Please design the right eye of a toy spider: a bulging pod that looks straight ahead, 60,000 a year.

The origin is on the eye's axis at its back; z points forward, x toward the middle of the head, y up. The head gives it a notch with three faces: a wall 0.1 mm behind the origin, a side wall at x = 9.8 and a ledge at y = -9.7. The notch's inside corners have a 0.75 mm radius. A hole 5.2 mm in diameter goes down through the ledge at x = 3.5, z = 4.6. It is 5 mm deep and open below.

A child pushes the eye in by thumb, once. It must then stay put and not turn when knocked. No screw or glue, and no slide in the mould if you can avoid it.

The wall behind the pod stops it from turning on its peg: the wide, flat back meets it within about 2°. But a round pod would touch the ledge at one point and rock there. So the lower corner toward the head's middle is square. It stands on the notch's ledge across 9 mm, 0.1 mm clear of the side wall. The rest is a cylinder 19.4 mm in diameter.

It is moulded in ABS as a shell, open at the back where nobody sees it. Its walls are about 1.5 mm round the side, 2 mm at the square corner's flats and 2.5 mm through the middle of the lens. The lens cools last and may sink there; a core domed to follow it would cure that. The mould parts at z = 4.6, through the peg's axis. Barbs and slot then lie in the parting, and the pod leans 1° away on both sides.

The peg is 5.0 mm in diameter and split, with barbs that stand 0.4 mm out and latch 5.2 mm down, leaving 0.2 mm behind them. A 0.45 mm chamfer round the back clears the notch's corners. Hard against both faces, a 0.75 mm radius would need the full 0.75 mm. But the pod stands 0.1 mm off the wall, and its lean lifts it 0.07 mm off the ledge at the back, so 0.33 mm is enough.

At the front, a lens 13.4 mm across rises 1.6 mm from a shallow bezel. The pod is 12.6 mm long in all.

The part in build123d (millimetres):

```python
"""Eye right."""

from functools import cache
from math import radians, tan
from build123d import *

DRAFT = 1
PLAY = 0.2  # of running fits, on the diameter or endwise, and behind a barb
WALL = 1.5
INSIDE_R = WALL / 2  # where two walls meet
PEG_BORE = 5.2
PEG_D = PEG_BORE - PLAY
BARB, BARB_LENGTH, BARB_LEAD = 0.4, 2.4, 18  # each half of the head stands off the axis by the barb; a thumb pushes it home with 10 to 25 N
PEG_SLOT = (2.4, 3.2, 1.8)  # its width at the root, behind the barb and in the head: the fingers taper inside
POD_R = 9.7
POD_LENGTH = 10.6
LENS_D, LENS_RISE, BEZEL_D = 13.4, 1.6, 16.4
POD_PEG = (-3.5, 4.6, 5)  # from the pod's axis, from its back, and its grip
POD_CHAMFER = 0.45  # at the back it clears the rounded corners of the pod's notch


def outline(points, plane=Plane.XY, grow=0):
    """A face through the points, with their corner radii, grown all round."""
    corners = [p[:2] for p in points]
    clockwise = sum((b[0] - a[0]) * (b[1] + a[1]) for a, b in zip(corners, corners[1:] + corners[:1])) > 0
    with BuildSketch(plane) as sketch:
        Polygon(*(corners[::-1] if clockwise else corners), align=None)
        for a, b, *radius in points:
            if radius:
                fillet(sketch.vertices().sort_by_distance((a, b, 0))[0], radius[0])
        if grow:
            offset(amount=grow, kind=Kind.INTERSECTION)
    return sketch.sketch


def both_sides(half):
    return [*half, *[(-a, *rest) for a, *rest in reversed(half) if a]]


def slab(a0, a1, b0, b1):
    return [(a0, b0), (a1, b0), (a1, b1), (a0, b1)]


def rounded(points, radius):
    return [(a, b, radius) for a, b in points]


def level(z):
    return Plane.XY.offset(z)


def drafted(sketch, amount, angle=DRAFT, both=False):
    """An extrusion whose sides lean in from the sketch (out, at a negative angle)."""
    face = sketch.face()
    with BuildPart() as part:
        for length in (amount, -amount)[:1 + both]:
            pull = face.normal_at() * (1 if length > 0 else -1)
            with BuildPart() as half:
                extrude(face, length)
                draft([side for side in half.faces() if abs(side.normal_at().dot(pull)) < 0.5], Plane(face.center(), z_dir=pull), angle)
    return part.part


def turned(profile):
    """A solid of revolution about z, from (radius, z) points."""
    with BuildPart() as part:
        revolve(outline(profile, Plane.XZ), Axis.Z)
    return part.part


def pillar(diameter, at, z0, z1, taper=0):
    """A boss, peg or core pin from z0 to z1, which narrows toward z1."""
    end = diameter / 2 - abs(z1 - z0) * tan(radians(taper))
    return turned([(0, z0), (diameter / 2, z0), (end, z1), (0, z1)]).moved(Location((*at, 0)))


@cache
def snap_peg(grip):
    """A peg along z with a barbed, domed head at the end of its grip. The slot is cut by peg_slot()."""
    r, ramp = PEG_D / 2, 0.5
    with BuildPart() as part:
        add(pillar(PEG_D, (0, 0), 0, grip))
        with Locations((0, BARB, grip), (0, -BARB, grip)):
            add(turned([(0, 0), (r, 0), (r, 0.2), (r - ramp, 0.2 + ramp / tan(radians(BARB_LEAD)), 1), (r - 1.4, BARB_LENGTH), (0, BARB_LENGTH)]))
    return part.part


def peg_slot(start, grip):
    root, neck, head = (width / 2 for width in PEG_SLOT)
    return drafted(outline(both_sides([(root, start, 0.6), (neck, grip - 0.4), (head, grip + 0.5), (head, grip + BARB_LENGTH + 1)]), Plane.YZ), 5, -DRAFT, both=True)


def pod_outline(z, grow=0):
    """Round, but square at the lower corner toward the forehead."""
    r = POD_R + grow
    with BuildSketch(level(z)) as sketch:
        Circle(r)
        add(outline([(0, 0), (-r, 0), (-r, -r, INSIDE_R + 0.05), (0, -r)]))
    return sketch.sketch


def pod_room():
    with BuildPart() as part:
        add(turned([(0, 0), (POD_R - WALL, 0), (POD_R - WALL - 0.2, POD_LENGTH - WALL, 1), (0, POD_LENGTH - WALL + 1)]))
        add(drafted(outline(rounded(slab(WALL + 0.4 - POD_R, -1, WALL + 0.4 - POD_R, -1), 0.8)), POD_LENGTH - WALL - 0.5))
    return part.part


def make_eye_left():
    """Looks along z; its back is at z = 0."""
    x, parting, grip = POD_PEG
    peg = Pos(x, 0.5 - POD_R, parting) * Rot(90, 0, 0) * Rot(0, 0, 90)
    with BuildPart() as part:
        for amount in (POD_LENGTH - parting, -parting):
            add(drafted(pod_outline(parting), amount))
        for end in (0, -1):
            chamfer(part.faces().sort_by(Axis.Z)[end].edges(), POD_CHAMFER)
        add(pillar(BEZEL_D, (0, 0), POD_LENGTH, POD_LENGTH + 0.4, 30))
        with BuildSketch(Plane.XZ):
            with BuildLine():
                TangentArc((0, POD_LENGTH + 0.4 + LENS_RISE), (LENS_D / 2, POD_LENGTH + 0.4), tangent=(1, 0))
                Polyline((LENS_D / 2, POD_LENGTH + 0.4), (0, POD_LENGTH + 0.4), (0, POD_LENGTH + 0.4 + LENS_RISE))
            make_face()
        revolve(axis=Axis.Z)
        add(pod_room(), mode=Mode.SUBTRACT)
        add(snap_peg(0.5 + grip + PLAY).moved(peg))
        add(peg_slot(0.5, 0.5 + grip + PLAY).moved(peg), mode=Mode.SUBTRACT)
    return part.part


piece = make_eye_left()
about = Plane.YZ

with BuildPart() as part:
    add(piece)
    mirror(about=about, mode=Mode.REPLACE)

result = part.part
```
